A scrap conveyor stands by its own weight on a cross bar in a machine's base. It has to be held in place there, yet be free to slide out for cleaning. The holding points are needed on both sides: 120 pieces a year.

Datum: the conveyor's middle, at the bar's top face.

- The conveyor's steel side walls are 10 mm thick, with outer faces 166 mm from the middle. Their lower edges rest on the bar.
- The bar is 80 mm wide and 20 mm thick, with through threads M10 at 190 mm either side of the middle.
- The screws are M10 x 30 cap screws, put in from above.
- The conveyor is drawn out through an opening that reaches 235 mm either side.
- The piece carries no weight; it only keeps the conveyor from shifting.

All this asks for is a flat tab with one hole. It is laser-cut from 10 mm S235 and welded to the conveyor's side wall, level with its lower edge, so it lies flat on the bar.

With 10 mm under the head, the M10 x 30 screw uses the bar's full 20 mm of thread and doesn't stick out below.

The tab stands out 44 mm, to 210 mm from the middle. The screw's 16 mm head then has 16 mm to the side wall, room for the weld and a key, and the conveyor still passes the opening with 25 mm to spare on each side. Its 60 mm length stays within the bar's width and gives a good run of weld.

The hole is 11 mm, so that both screws find their threads after welding.

The part in OpenSCAD (millimetres):

```openscad
// Conveyor lug. Heights count from the floor: the bar's top face lies at 130.

$fn = 96;
eps = 0.01;

CLEARANCE = 11;  // M10
TUNNEL_HALF = 215;  // the conveyor's way through the ribs behind the bar, not the opening of 235
FLOOR_BEARER_TOP = 130;
CONVEYOR_HALF = 156;
CONVEYOR_SIDE = 10;
CONVEYOR_OUTER = CONVEYOR_HALF + CONVEYOR_SIDE;
CONVEYOR_LUG_SCREW_X = 380 / 2;
LUG_WIDTH = 60;

difference() {
    translate([CONVEYOR_OUTER, -LUG_WIDTH / 2, FLOOR_BEARER_TOP])
        cube([TUNNEL_HALF - 5 - CONVEYOR_OUTER, LUG_WIDTH, CONVEYOR_SIDE]);

    translate([CONVEYOR_LUG_SCREW_X, 0, FLOOR_BEARER_TOP - eps])
        cylinder(d = CLEARANCE, h = CONVEYOR_SIDE + 2 * eps);
}
```
